The operator of a large sewing machine can't reach the needle across the table. A piece of the table's front edge therefore hinges down. It must continue the surface so that a sliding template doesn't catch.

Dimensions run forward from the hinge line and sideways from the middle.
- Opening: 551 mm wide, rear edge 0.5 mm behind the hinge line, rear corners of 40.5 mm radius; the table's edge is 280 mm forward.
- The table is 15 mm thick, with a 2 mm plastic band along its front edge.
- Screwed on from below, both sides, with 4 x 12 mm screws: hinge leaves at 16 mm forward, 110, 130 and 150 mm out; bolt keepers at 231 and 259 mm, 262 mm out; stop tabs at 168 and 192 mm, 255 mm out.
- Someone may lean on it with 300 N.
- 150 a year.

To continue the table, the flap needs its thickness, surface and wear, so it is 15 mm plywood, routed and lacquered. It measures 277.5 x 549 mm. That leaves a 1 mm gap at sides and rear, and 2 mm at the front for the edge band. The rear corners have a 39.5 mm radius, concentric with the opening's, so the gap stays even round them.

With 300 N in the middle, and only the bolts at the sides counted as supports, the bending stress is 300 × 549 / 4 over 10,400 mm³, about 4 N/mm². Plywood carries that easily, so no frame is needed underneath.

All fittings go on from below. Their fourteen pilot holes are 2.8 mm wide and stop 3 mm short of the top, which stays unbroken for the templates. They are drilled in a jig, because hinges and bolts must line up with the table.

CAD program (OpenSCAD, mm):

```openscad
// Flap. The hinge line is at x = -590 and forward is -x; y = 0 is the middle, and z = 0 the top.

$fn = 96;
eps = 0.01;

BOARD = 15;
BAND = 2;
TABLE_FRONT = -870;
SEAM = 0.5;
FLAP_X = -590;
FLAP_HALF = 275;
FLAP_CORNER = 40;

LATCH_X = -835;
LATCH_Y = FLAP_HALF + 35;
KEEPER_HOLES = grid([-14, 14], [-48]);
HINGE_Y = 130;
HINGE_HOLES = grid([16], [-20, 0, 20]);
FLAP_STOP_X = -770;
FLAP_STOP_HOLES = grid([-12, 12], [-20]);

function grid(us, vs) = [for (u = us, v = vs) [u, v]];

// For wood screws from below, on both sides of the middle.
module pilot_holes(points) {
    for (p = points, side = [-1, 1])
        translate([p[0], side * p[1], -BOARD - eps])
            cylinder(d = 2.8, h = BOARD - 3 + eps);
}

module flap_outline() {
    front = TABLE_FRONT + BAND;
    half = FLAP_HALF - SEAM;
    r = FLAP_CORNER - SEAM;
    hull() {
        translate([front, -half])
            square([1, 2 * half]);
        for (side = [-1, 1])
            translate([FLAP_X - SEAM - r, side * (half - r)])
                circle(r);
    }
}

module flap() {
    difference() {
        translate([0, 0, -BOARD])
            linear_extrude(BOARD)
                flap_outline();
        pilot_holes([for (h = KEEPER_HOLES) [LATCH_X + h[0], LATCH_Y + h[1]]]);
        pilot_holes([for (h = HINGE_HOLES) [FLAP_X - h[0], HINGE_Y + h[1]]]);
        pilot_holes([for (h = FLAP_STOP_HOLES) [FLAP_STOP_X + h[0], FLAP_HALF + h[1]]]);
    }
}

flap();
```
